At the tip of each training-glove finger, a bellows has to end airtight and pass its bending effort into the cloth.

Datum: the middle of the 2 mm cloth, 16 mm beyond the last band that holds the bellows; z runs toward the fingertip.

- The bellows' tail is 8.94 mm across, from z = -2.3 to 2.8, on an axis 12 mm above the datum.
- Behind z = -2.8 its folds hang to 2.5 mm above the cloth's upper face.
- The cloth is 19 mm wide. Ahead of the datum it is flat; behind it, on fingers, the upper face curves down at 51.9 mm radius.
- Another fitting stands on the cloth behind z = -13.2.
- The bellows thrusts with 17 N at 130 kPa, which is 0.2 N m about the cloth, and pulls with 10 N under vacuum.
- The cap is fixed to the cloth first, from above; the bellows arrives later.

Make it for 200,000 pieces a year, with no sharp edges toward the user.

The hard part is 0.2 N m trying to tip a small cap off soft cloth. A sole therefore runs back to z = -12, under the last folds. It is 2 mm thick, which leaves 0.5 mm below them, and follows the finger's curve.

Four 2 mm eyes let the sole be sewn down before the bellows hides it. From the rear eyes to the toe is 13.9 mm, so the rear stitches carry 0.2 N m / 0.0139 m = 14 N. The sole then bends at its root with about 10 MPa, which ABS bears. A small blend eases that corner.

The tail is bonded in a blind socket, which tapers from 9.1 to 9.0 mm across and is 5.1 mm deep behind a flared entry. An end wall of about 1.5 mm shuts it.

Injection moulding suits the shape and the number. The block under the socket is cored out from below to walls of about 1.5 to 2 mm, and the toe's outer edges are chamfered 0.9 mm. The ring round the socket is 2.5 mm thick, though, and grows to about 4 mm in its two lower corners, beside the core's flat roof, so the cap's sides can sink there. Before the mould is cut, that roof must follow the socket's round at 1.6 mm, which brings the corners down to about 3 mm.

CAD program (build123d, mm):

```python
"""Tip cap. Shuts the bellows' tail, which is bonded in its socket once the sole is sewn down. The origin is the datum; y runs down toward the palm, so up is -y."""

import math
from build123d import *

CLOTH = 2  # faced neoprene
PITCH = 16  # from band to band, along the cloth
STAND = 12  # bellows axis above the middle of the cloth
BAND = 5.6
NECK_R = 4.9
BELLOWS_WALL = 0.4
MOUTH_R = NECK_R - BELLOWS_WALL
BOND = 0.03
TAIL_STEP = 0.5
MOUTH_AT = TAIL_STEP - BAND / 2
EYE = 2
EYE_IN = 2.5
CAP_R, CAP_BASE, CAP_WALL, CAP_EDGE = 7, 15, 1.6, 0.9
CAP_HEEL, CAP_HEEL_W, CAP_HEEL_T, CAP_BLEND = -12, 14, 2, 0.7
CAP_EYES = [(way * (CAP_HEEL_W / 2 - EYE_IN), z) for way in (-1, 1) for z in (CAP_HEEL + EYE_IN, -BAND / 2 - EYE_IN)]
CURL = 18  # degrees that a finger's cloth turns in each pitch behind the cap
DRAFT = 0.7


def turned(*profile):
    """A solid of revolution about z from points (r, z)."""
    with BuildPart() as solid:
        with BuildSketch(Plane.XZ):
            Polygon(*profile, align=None)
        revolve(axis=Axis.Z)
    return solid.part


SOLE = -CLOTH / 2  # the face of the cloth on which the cap stands


def eyes(places, thick):
    """The needle's ways through the sole, each at x and z."""
    with BuildPart() as ways:
        with BuildSketch(Plane.XZ.offset(thick - SOLE)):
            with Locations(*places):
                Circle(EYE / 2)
        extrude(amount=-3 * thick)
    return ways.part


def under_cap(lift=0):
    """What lies below a cap's sole, whose heel follows the curve of a fingertip; with lift, below a face that much higher."""
    r = PITCH / math.radians(CURL) - SOLE + lift
    with BuildPart() as room:
        with BuildSketch(Plane.YZ):
            with Locations((SOLE - lift, 0)):
                Circle(r, align=(Align.MIN, Align.CENTER))
                Rectangle(2 * r, r, align=(Align.MIN, Align.MIN))
        extrude(amount=r, both=True)
    return room.part


def cap_hollow():
    """The cap is cored out from below, under its socket."""
    with BuildPart() as hollow:
        with BuildSketch(Plane.XZ.offset(STAND - MOUTH_R - CAP_WALL)):
            with Locations((0, CAP_WALL / 2)):
                RectangleRounded(2 * (CAP_R - CAP_WALL), BAND - CAP_WALL, 0.5)
        extrude(amount=-STAND, taper=-DRAFT)
    return hollow.part


def cap_socket():
    wide, edge = MOUTH_R + TAIL_STEP, BAND / 2
    return turned((0, -BAND), (wide, -BAND), (wide, -edge), (MOUTH_R + 2 * BOND, MOUTH_AT), (MOUTH_R, edge), (0, edge)).moved(Pos(0, -STAND, 0))


with BuildPart() as cap:
    with BuildSketch():
        with Locations((0, -STAND)):
            Circle(CAP_R)
        Polygon((-CAP_R, -STAND), (CAP_R, -STAND), (CAP_BASE / 2, 0), (-CAP_BASE / 2, 0), align=None)
    extrude(amount=BAND, both=True)
    with BuildSketch(Plane.XZ):
        with Locations((0, CAP_WALL / 2)):
            Rectangle(2 * CAP_BASE, BAND + CAP_WALL)
    extrude(amount=2 * STAND, taper=DRAFT, mode=Mode.INTERSECT)
    chamfer(cap.faces().sort_by(Axis.Z)[-1].edges().sort_by(Axis.Y)[:-1], CAP_EDGE)
    with BuildSketch(Plane.XZ.offset(CAP_HEEL_T - SOLE)):
        RectangleRounded(CAP_HEEL_W, -CAP_HEEL, 1, align=(Align.CENTER, Align.MAX))
    add(extrude(amount=-3 * CAP_HEEL_T, mode=Mode.PRIVATE) & under_cap(CAP_HEEL_T))
    with BuildSketch(Plane.YZ):  # a blend at the heel's root
        with Locations((SOLE - CAP_HEEL_T, -BAND / 2)):
            RegularPolygon(CAP_BLEND, 4)
    extrude(amount=CAP_HEEL_W / 2, both=True)
    add([under_cap(), cap_hollow(), cap_socket(), eyes(CAP_EYES, CAP_HEEL_T)], mode=Mode.SUBTRACT)

result = cap.part
```
